This is the body of a servo motor, between two end pieces. Datum: front joint face and shaft axis; x sideways, y up, z rearwards, in mm.

1. Rear joint face at z 123.8.
2. It holds a steel stator stack of 90.18 diameter, z 24.8 to 101.3, tight from −30 to 140 °C, against 19.8 N·m. A notch along the stack at −x, 4.1 wide with its floor at radius 43.0, sets its angle.
3. Front piece: spigot 88.94 × 5, M4 screws at (±44.5, ±26.3) and (±26.3, ±44.5), 3 mm dowel at (−14, 46).
4. Rear piece: spigot 89.94 × 5, M4 screws at (±44.5, 26.3) and (±26.3, −44.5), 3 mm dowel at (18, 45.5).
5. All screws reach 8 mm in.
6. Mounting screws with 13 mm heads pass at radius 57.5 on the diagonals.
7. Resin poured behind the stack must keep it from moving rearwards.
8. 8,000 a year.

The grip on the stack sets the material. A 90 mm bore leaves 0.18 mm of interference, or 0.2 %. The stack's yoke, worth about 5 mm of steel, gives way by a quarter of that. The wall, worth about 5 mm of aluminium on average, is stretched by the other 0.15 %: 0.0015 × 69,000 × 5 = 520 N per mm of length. Where the wall is only 3 mm thick it bears the same pull: about 170 MPa, and about 50 more at −30 °C. 6061-T6 yields at 240 MPa. That leaves 20 MPa, so the bore must not come out under 90 mm. The grip lasts to about 195 °C.

Every section along the body can be the same, so I extrude it, saw it and bore it. On the diagonals the skin is cut back to radius 48. That leaves 3 mm of wall, and 3 mm between skin and screw heads. Ribs beside the cutbacks take the M4 threads, 10 mm deep.

The front bore is 89 mm, which makes a shoulder for the stack at z 24.8. Two 4 mm pin holes through the −x flank let 6 mm pins stand 1.85 mm into the notch. Eight scallops, 1.5 mm deep and 4 mm long, lie under the ribs behind the stack; the resin fills them and locks there.

CAD program (build123d, mm):

```python
"""Stator housing. Z starts at the front joint face, but sizes that end in _AT count from the motor's mounting face, FLANGE_T in front of it."""

import math
from build123d import *

SQUARE = 98.3
AXIS_H = SQUARE / 2
FLANGE_T = 10.2
HOUSING_L = 123.8
LEAD_IN = 0.5
RIB_TOP, WAIST_R = 31, 48
GROOVE_FROM, GROOVE_ROOT, GROOVE_TO, GROOVE_DEPTH = 11, 17, 22.3, 3
BORE_D, FRONT_SEAT_D = 90, 89
SCREW_OUT, SCREW_ACROSS = 44.5, 26.3
BODY_THREAD = 10
BODY_DRILL = 13
FRONT_SCREWS = [(i * a, j * b) for a, b in ((SCREW_OUT, SCREW_ACROSS), (SCREW_ACROSS, SCREW_OUT)) for i in (1, -1) for j in (1, -1)]
REAR_SCREWS = [(i * a, b) for a, b in ((SCREW_OUT, SCREW_ACROSS), (SCREW_ACROSS, -SCREW_OUT)) for i in (1, -1)]
DOWEL = (18, 45.5)
DOWEL_D = 3
DOWEL_IN = 5
FRONT_DOWEL = (-14, 46)
DOWEL_GRIP = 0.02
STATOR_PIN_D, STATOR_PIN_L, STATOR_PINS_AT = 4, 6, (45, 100)  # they clock the stator and take its torque
STACK_L = 76.5
STACK_AT = 35
RESIN_KEY_D, RESIN_KEY_W, RESIN_KEY_DEPTH, RESIN_KEY_AT = 16, 4, 1.5, STACK_AT + STACK_L + 4  # lock the potted stator against its shoulder
RESIN_KEYS = [90 * k + angle for k in range(4) for angle in (30, 60)]  # under the ribs
LOW = (Align.CENTER, Align.CENTER, Align.MIN)
HIGH = (Align.CENTER, Align.CENTER, Align.MAX)


def polar(radius, degrees):
    return radius * math.cos(math.radians(degrees)), radius * math.sin(math.radians(degrees))


def turned(point, degrees):
    """A point (x, y, ...) turned about the origin."""
    c, s = polar(1, degrees)
    return (point[0] * c - point[1] * s, point[0] * s + point[1] * c, *point[2:])


def round_corners(sketch, corners):
    """The sketch with a radius at the vertex nearest to each (x, y, radius)."""
    face = sketch.face()
    for x, y, radius in corners:
        face = face.fillet_2d(radius, [face.vertices().sort_by_distance((x, y, 0))[0]])
    return face


def outline(points, plane=Plane.XY):
    """A face through points (x, y) or (x, y, corner radius)."""
    clockwise = sum(a[0] * b[1] - b[0] * a[1] for a, b in zip(points, [*points[1:], points[0]])) < 0
    with BuildSketch() as sketch:
        Polygon(*[p[:2] for p in (points[::-1] if clockwise else points)], align=None)
    return plane * round_corners(sketch.sketch, [p for p in points if len(p) > 2])


def section(*points):
    """A half section (radius, z) to revolve about Z."""
    return outline(points, Plane.XZ)


def tapped_hole(d, core, thread, drill):
    """A blind thread from z = 0 downward, with the rest of its core hole."""
    with BuildPart() as hole:
        Cylinder(d / 2, thread, align=HIGH)
        Cylinder(core / 2, drill, align=HIGH)
    return hole.part


def housing_outline():
    """The extruded section: ribs, V grooves and a middle pad on three sides, a plain top, corners cut back to the waist."""
    waist = math.sqrt(WAIST_R ** 2 - RIB_TOP ** 2)
    groove = [(AXIS_H, GROOVE_FROM, 1), (AXIS_H - GROOVE_DEPTH, GROOVE_ROOT, 2), (AXIS_H, GROOVE_TO, 1)]
    grooved = [(x, -y, r) for x, y, r in groove[::-1]] + groove
    points = []
    for angle in (0, 90, 180, 270):
        edge = 3 if angle in (90, 270) else 1
        side = [(waist, -RIB_TOP, 1), (AXIS_H, -RIB_TOP, edge), *([] if angle == 90 else grooved), (AXIS_H, RIB_TOP, edge), (waist, RIB_TOP, 1)]
        points += [turned(p, angle) for p in side]
    return points


def housing_section():
    with BuildSketch() as sketch:
        Polygon(*[p[:2] for p in housing_outline()], align=None)
        Circle(WAIST_R)
    return round_corners(sketch.sketch, housing_outline())


def resin_key_places():
    return [polar(BORE_D / 2 + RESIN_KEY_DEPTH - RESIN_KEY_D / 2, angle) for angle in RESIN_KEYS]


def resin_keys():
    """Eight scallops in the bore behind the stack, which the potting fills."""
    with BuildPart() as keys:
        with Locations(*resin_key_places()):
            Cylinder(RESIN_KEY_D / 2, RESIN_KEY_W, align=LOW)
        Hole(BORE_D / 2 - 1)
    return keys.part


shoulder = STACK_AT - FLANGE_T
front, bore = FRONT_SEAT_D / 2, BORE_D / 2
with BuildPart() as housing:
    extrude(housing_section(), HOUSING_L, dir=(0, 0, 1))
    revolve(section((0, 0), (front + LEAD_IN, 0), (front, 2 * LEAD_IN), (front, shoulder), (bore, shoulder),
                    (bore, HOUSING_L - 2 * LEAD_IN), (bore + LEAD_IN, HOUSING_L), (0, HOUSING_L)), Axis.Z, mode=Mode.SUBTRACT)
    with Locations(*[Location((x, y, 0), (180, 0, 0)) for x, y in FRONT_SCREWS], *[(x, y, HOUSING_L) for x, y in REAR_SCREWS]):
        add(tapped_hole(4, 3.3, BODY_THREAD, BODY_DRILL), mode=Mode.SUBTRACT)
    with Locations(Location((*FRONT_DOWEL, 0), (180, 0, 0)), (*DOWEL, HOUSING_L)):
        add(tapped_hole(DOWEL_D - DOWEL_GRIP, DOWEL_D - 0.2, DOWEL_IN, DOWEL_IN + 0.6), mode=Mode.SUBTRACT)
    with Locations((0, 0, RESIN_KEY_AT - FLANGE_T)):
        add(resin_keys(), mode=Mode.SUBTRACT)
    with Locations(*[Location((-AXIS_H, 0, depth - FLANGE_T), (0, 90, 0)) for depth in STATOR_PINS_AT]):
        Cylinder((STATOR_PIN_D - DOWEL_GRIP) / 2, STATOR_PIN_L, align=LOW, mode=Mode.SUBTRACT)

result = housing.part
```
